- Task: seal a cable gland's shoulder to an enclosure wall, outdoors, to IP66 and to 5 bar of water for 30 minutes.
- Gland side: a flat land, 46.5 mm across, square to an M40 x 1.5 thread that is 12 mm long below it.
- Wall side: a flat face with a tapped M40 hole, or a plain hole of 40.2 to 40.5 mm.
- Thickness: a 4 mm wall and a 5 mm locknut share the thread, which leaves 3 mm.
- Load: 11 N·m on the gland, about 1,200 N of clamping force.
- It must stay on the thread in transport without glue.
- -40 to +70 °C; 100,000 a year.

Both faces are flat and the hole may be plain, so a flat ring suits better than a round section, which would bear close to the hole's edge. EPDM sheet takes the weather and the cold. A steel-rule die cuts it in one stroke.

The outside is 46 mm, just inside the land, so the whole ring is backed. On a 40.5 mm hole it still bears 2.75 mm wide, on 374 mm². The clamping force then gives 1,200 / 374 = 3.2 MPa, well above the water's 0.5 MPa. At 80 Shore A the rubber should squeeze by about a fifth, which is to be tested.

The bore is 39.5 mm. Stretched over the 40 mm thread, the ring grips by its own tension. At 2 mm thick it takes up small unevenness and leaves 1 mm of thread to spare. The web of 3.25 mm is wide enough to cut cleanly.

CAD program (CadQuery, mm):

```python
"""Wall gasket."""

import cadquery as cq

GASKET_D, GASKET_T = 46, 2  # 80 Shore A
GASKET_BORE = 39.5  # stretched over the entry thread

gasket = (
    cq.Workplane("XY")
    .circle(GASKET_D / 2)
    .circle(GASKET_BORE / 2)
    .extrude(GASKET_T)
)

result = gasket
```
